Condensed flux drips back down the extraction ducts of our reflow oven. It has to be caught before it runs through the cover's roof onto the fan motors. Your part is the inner wall of the gutter that catches it.

Datum: the cover's flat painted steel roof, at the flue's axis. The roof has a 61.1 mm hole there. Through it rises the flue, 50 mm across, in a soft knitted lagging sleeve about 62 across that ends 12 mm above the roof. The gutter's outer wall is a duct stack with a bore of 121.6 mm.

A loose cap covers the flue. Its square skirt is 65.4 mm wide inside and ends 5.8 mm above the roof. It must drop freely over your part and overlap it, so that drips fall outside.

The gutter should hold 100 ml between cleanings, with the hood shut. The flue carries fume at up to 300 °C. Two per oven, 800 a year.

The gutter's volume sets the height. Between a 121.6 mm stack and a 63.5 mm collar the floor measures π/4 x (121.6² - 63.5²) = 8450 mm². For 100 ml the wall must be 11.8 mm high, so it is 12.

That also suits the cap: its skirt hangs 6.2 mm below the collar's rim, and drips from it land in the gutter.

The diameter lies between two neighbours. The bore is 61.1, the same as the roof's hole, so the lagging fills both and keeps the hot flue off the steel. The outside is 63.5, which leaves the skirt 0.95 mm on each side before paint.

A ring like this needs no forming. It is sawn from S235 tube with a 1.2 mm wall, then welded to the roof all round, because any gap would drain the gutter onto the motors. The powder coat follows with the whole cover.

The model, in CadQuery:

```python
"""Flue collar."""

import cadquery as cq

SKIN = 1.2  # painted panels
COLLAR_D, COLLAR_H = 63.5, 12  # tube round the flue, which makes the stack's floor a gutter of 100 ml

collar = (
    cq.Workplane("XY")
    .circle(COLLAR_D / 2)
    .circle(COLLAR_D / 2 - SKIN)
    .extrude(COLLAR_H)
)

result = collar
```
